The planets of a gearbox must drive a belt pulley through this part. Set z = 0 at the housing joint, pointing to the pulley. Three planets, 16 mm across and 10 wide, with a 0.5 mm washer on each side, turn on 6 x 17.8 mm pins at 12 mm radius, centred at z = 23.2. They mesh with a ring of 38.1 mm inside diameter, z = 18.2 to 28.4; below it the bore is 50.4 mm. A 10 mm sun enters on the axis up to z = 28.7, and its nose runs in a 6 x 10 x 8 needle bearing from 29.5. Two taper bearings hold the part: a 47 mm cup at z = 5 to 14 and a 25 mm cone at z = 32.5 to 44.5. A seal runs on 22 mm beyond. The pulley needs a 16 mm shaft from z = 51.5 to 79.5 with a 5 mm key. Loads are 24 Nm and 1,650 N across at z = 65.3. 1,500 a year.

Carrier and shaft are one piece, since a joint between them would have to carry the full torque and the belt's bending. I turn it from 42CrMo4, mill three windows from the side, harden the seal land by induction and grind the journals and seats.

Each window is 11.2 mm high, which leaves 0.2 mm of play for planet and washers, and 19.5 wide. The cage is 37.4 mm across to pass the ring's teeth, and the 49.6 mm skirt holds the rear cup. The pins press into walls on both sides of the windows.

The pin holes run 1.8 mm into the foot of the front journal, open in front for a drift. The belt bends this place at every turn, so its undercut is 2.5 mm wide with a 0.5 mm fillet; it needs a fatigue test. Where the keyway begins, the bending is 1,650 x 12.5 mm = 21 Nm, or 96 MPa on the 13 mm left under it.

The part in OpenSCAD (millimetres):

```openscad
// Output shaft.

$fn = 96;
eps = 0.01;

EDGE = 0.4;
TIGHT = 0.01;
NOSE_BEARING = [6, 10, 8];
CUP_SEAT = NOSE_BEARING[1] - TIGHT;  // N6
// taper rollers 32905, 32906, which bear 31 apart; the cup begins so far above the cone
FRONT_BEARING = [25, 42, 12];
REAR_BEARING = [30, 47, 12];
CUP_AT = 3;
// the rings that turn under the side load sit tighter
FRONT_JOURNAL = FRONT_BEARING[0] + 2 * TIGHT;
REAR_SEAT = REAR_BEARING[1] - 2 * TIGHT;
PIN = [6, 17.8];
OUTPUT_SEAL = [22, 32, 5];
OUTPUT_KEY = [5, 25, 3];
KEYWAY_TIGHT = 0.02;  // P9
UNDERCUT = 0.5;
NECK_FILLET = 0.5;
MODULE = 0.5;
SUN_Z = 18;
PLANET_Z = 30;
PLANETS = 3;
ORBIT = MODULE * (SUN_Z + PLANET_Z) / 2;
REAR_BEARING_AT = 2;
// the side load bends the journal's foot at every turn, so its undercut is wide and rounded
FRONT_BEARING_AT = 32.5;
FRONT_UNDERCUT = 2.5;
RETAINER_AT = FRONT_BEARING_AT + FRONT_BEARING[2];
// DIN 748 shaft end
SHAFT_D = 16;
SHOULDER_AT = 51.5;
SHAFT_END = 79.5;
SHAFT_FILLET = 0.6;
CENTRE_HOLE = 3;
KEY_AT = 65.3;
// the carrier's skirt holds the rear cup
SKIRT_D = 49.6;
SKIRT_AT = REAR_BEARING_AT + CUP_AT;
SKIRT_END = 17.5;
REAR_CUP_END = REAR_BEARING_AT + REAR_BEARING[2];
SKIRT_RECESS = 42.5;
CAGE_D = 37.4;
CAGE_END = 31.9;
FRONT_SHOULDER = 33;
WINDOW_AT = 17.6;
WINDOW_H = 11.2;
WINDOW_W = 19.5;
WINDOW_R = 3;
WINDOW_FLOOR = 2.5;
SUN_ROOM = 12;
SUN_ROOM_END = 29.2;
NOSE_ROOM_END = 39;
NOSE_DRILL = 9;
PIN_AT = FRONT_BEARING_AT - PIN[1];
// they end clear of the undercut's fillet and of both bearings' seats, open in front for a drift
PIN_HOLE = PIN[0] - 0.02;
PIN_DRILL = 5.8;
PIN_DRILL_END = FRONT_BEARING_AT + 1.8;
POINT = 0.3;  // length of a drill's point, in diameters

rear = REAR_SEAT;
front = FRONT_JOURNAL;
land = OUTPUT_SEAL[0];
foot = FRONT_JOURNAL - UNDERCUT;

// The (diameter, z) points of a fillet between a shoulder at z and the cylinder that rises from it.
function neck(d, z, r) =
    [for (a = [270 : -7.5 : 180]) [d + 2 * r * (1 + cos(a)), z + r * (1 + sin(a))]];

// A solid about z, from the (diameter, z) corners of its outline, which begins and ends on the axis.
module turned(corners) {
    rotate_extrude()
        polygon([for (c = corners) [c[0] / 2, c[1]]]);
}

module keyway(shaft_d, key, at) {
    width = key[0] - KEYWAY_TIGHT;
    length = key[1];
    depth = key[2];
    translate([shaft_d / 2 - depth, 0, at])
        rotate([90, 0, 90])
            linear_extrude(2 * depth)
                hull()
                    for (side = [-1, 1])
                        translate([0, side * (length - width) / 2])
                            circle(d = width);
}

module shaft() {
    turned([
        [0, SKIRT_AT],
        [SKIRT_D, SKIRT_AT],
        [SKIRT_D, SKIRT_END],
        [CAGE_D, SKIRT_END],
        [CAGE_D, CAGE_END],
        [FRONT_SHOULDER, CAGE_END],
        [FRONT_SHOULDER, FRONT_BEARING_AT],
        each neck(foot, FRONT_BEARING_AT, NECK_FILLET),
        [foot, FRONT_BEARING_AT + FRONT_UNDERCUT - UNDERCUT],
        [front, FRONT_BEARING_AT + FRONT_UNDERCUT],
        [front, RETAINER_AT - EDGE],
        [front - 2 * EDGE, RETAINER_AT],
        [land, RETAINER_AT],
        [land, SHOULDER_AT - 2 * EDGE],
        [land - 2 * EDGE, SHOULDER_AT],
        each neck(SHAFT_D, SHOULDER_AT, SHAFT_FILLET),
        [SHAFT_D, SHAFT_END - 2 * EDGE],
        [SHAFT_D - 4 * EDGE, SHAFT_END],
        [0, SHAFT_END]
    ]);
}

module rooms() {
    turned([
        [0, SKIRT_AT - eps],
        [rear + EDGE, SKIRT_AT - eps],
        [rear + EDGE, SKIRT_AT],
        [rear, SKIRT_AT + EDGE],
        [rear, REAR_CUP_END],
        [SKIRT_RECESS, REAR_CUP_END],
        [SKIRT_RECESS, PIN_AT],
        [SUN_ROOM, PIN_AT],
        [SUN_ROOM, SUN_ROOM_END],
        [CUP_SEAT, SUN_ROOM_END],
        [CUP_SEAT, NOSE_ROOM_END],
        [NOSE_DRILL, NOSE_ROOM_END],
        [0, NOSE_ROOM_END + POINT * NOSE_DRILL]
    ]);
}

module centre_hole() {
    turned([
        [0, SHAFT_END - CENTRE_HOLE * sin(60)],
        [CENTRE_HOLE, SHAFT_END],
        [CENTRE_HOLE, SHAFT_END + eps],
        [0, SHAFT_END + eps]
    ]);
}

module window() {
    translate([WINDOW_FLOOR, 0, WINDOW_AT + WINDOW_H / 2])
        rotate([90, 0, 90])
            linear_extrude(CAGE_D / 2)
                offset(r = WINDOW_R)
                    square([WINDOW_W - 2 * WINDOW_R, WINDOW_H - 2 * WINDOW_R], center = true);
}

module pin_hole() {
    // the hole opens through the shoulder, but stops flat under the neck
    difference() {
        translate([ORBIT, 0, PIN_AT - eps])
            cylinder(d = PIN_HOLE, h = FRONT_BEARING_AT - PIN_AT + 2 * eps);
        translate([0, 0, FRONT_BEARING_AT])
            cylinder(d = foot + 2 * NECK_FILLET - eps, h = 1);
    }
    translate([ORBIT, 0, PIN_AT])
        cylinder(d = PIN_DRILL, h = PIN_DRILL_END - PIN_AT);
}

difference() {
    shaft();
    rooms();
    centre_hole();
    for (i = [0 : PLANETS - 1])
        rotate([0, 0, i * 360 / PLANETS]) {
            window();
            pin_hole();
        }
    keyway(SHAFT_D, OUTPUT_KEY, KEY_AT);
}
```
